Solder wire comes off a reel that turns on this horizontal spindle, above a robot's wire feeder.

- Reel: bore 17.5, up to 60 wide, 1 kg. It must turn freely while the feeder pulls.
- Support: an upright arm of 3 mm sheet with a 5.5 mm hole for an M5x10 screw, set with thread lock so that undoing the thumb nut doesn't unscrew the spindle. The arm's rounded top is 27 wide.
- Free end: takes a thumb nut, M8, 13 long, which must come to rest against the spindle and not against the reel.
- The head it stands on accelerates at 5 m/s².
- 300 a year, reels changed daily by operators.

All of it is round, so it is turned in one piece from 6061-T6 bar, light enough to ride on a moving head.

The body is 17 mm for the 17.5 mm bore. It is 65 mm long, 5 mm more than the widest reel, so the nut closes on the spindle's end while the reel stays loose. The M8 stud is 11 mm long and stays hidden in the nut. A 6 mm relief at its root lets the nut run right up to the shoulder.

At the arm a flange of 27 x 3 mm matches the rounded top. The reel's 10 N at 35.5 mm tries to tip the spindle, and the flange's 13.5 mm radius turns that into only 26 N in the screw. The M5 thread is 10 deep; with 3 mm of sheet the screw uses 7.

Edges at the free end are broken by 0.5 mm so that reels slide on.

The model, in build123d:

```python
"""Spool spindle, stood on end: z = 0 is the flange's face against the arm, and z runs to the free end."""

from build123d import *

UP = (0, 0, 1)
CUT = Mode.SUBTRACT
PITCH = {3: 0.5, 4: 0.7, 5: 0.8, 6: 1.0, 8: 1.25}  # ISO metric coarse
SPINDLE_D = 17
SPINDLE_L = 65
SPINDLE_FLANGE = (27, 3)


def seats(points, way, place=Location()):
    """A place at each point whose -z looks along way: where a drill enters or a screw's head bears."""
    return [place * Location(Plane(p, z_dir=-Vector(way))) for p in points]


def boss(points, way, d, length, mode=Mode.ADD):
    with Locations(*seats(points, way)):
        Cylinder(d / 2, length, align=(Align.CENTER, Align.CENTER, Align.MAX), mode=mode)


def drill(points, way, d, depth):
    boss(points, way, d, depth, CUT)


def tap(points, way, m, depth):
    """Blind threads, with three pitches of core hole below them."""
    drill(points, way, m, depth)
    drill(points, way, round(m - PITCH[m] + 0.01, 1), depth + 3 * PITCH[m])


def outline(points, mode=Mode.ADD):
    area = sum(a[0] * b[1] - a[1] * b[0] for a, b in zip(points, [*points[1:], points[0]]))
    Polygon(*(points if area > 0 else points[::-1]), align=None, mode=mode)


def turned(profile):
    """Revolves a profile of (radius, z) about z."""
    with BuildSketch(Plane.XZ, mode=Mode.PRIVATE) as sketch:
        outline(profile)
    revolve(sketch.sketch, Axis.Z)


SPINDLE_TOP, SPINDLE_STUD, SPINDLE_RELIEF = SPINDLE_FLANGE[1] + SPINDLE_L, 11, (6, 2.5)
SPINDLE_PROFILE = [(0, 0), (SPINDLE_FLANGE[0] / 2, 0), (SPINDLE_FLANGE[0] / 2, SPINDLE_FLANGE[1] - 0.5), (SPINDLE_FLANGE[0] / 2 - 0.5, SPINDLE_FLANGE[1]), (SPINDLE_D / 2, SPINDLE_FLANGE[1]),
                   (SPINDLE_D / 2, SPINDLE_TOP - 0.5), (SPINDLE_D / 2 - 0.5, SPINDLE_TOP), (SPINDLE_RELIEF[0] / 2, SPINDLE_TOP), (SPINDLE_RELIEF[0] / 2, SPINDLE_TOP + SPINDLE_RELIEF[1]),
                   (4, SPINDLE_TOP + SPINDLE_RELIEF[1]), (4, SPINDLE_TOP + SPINDLE_STUD - 0.8), (3.2, SPINDLE_TOP + SPINDLE_STUD), (0, SPINDLE_TOP + SPINDLE_STUD)]

with BuildPart() as spindle:
    turned(SPINDLE_PROFILE)
    tap([(0, 0, 0)], UP, 5, 10)

result = spindle.part
```
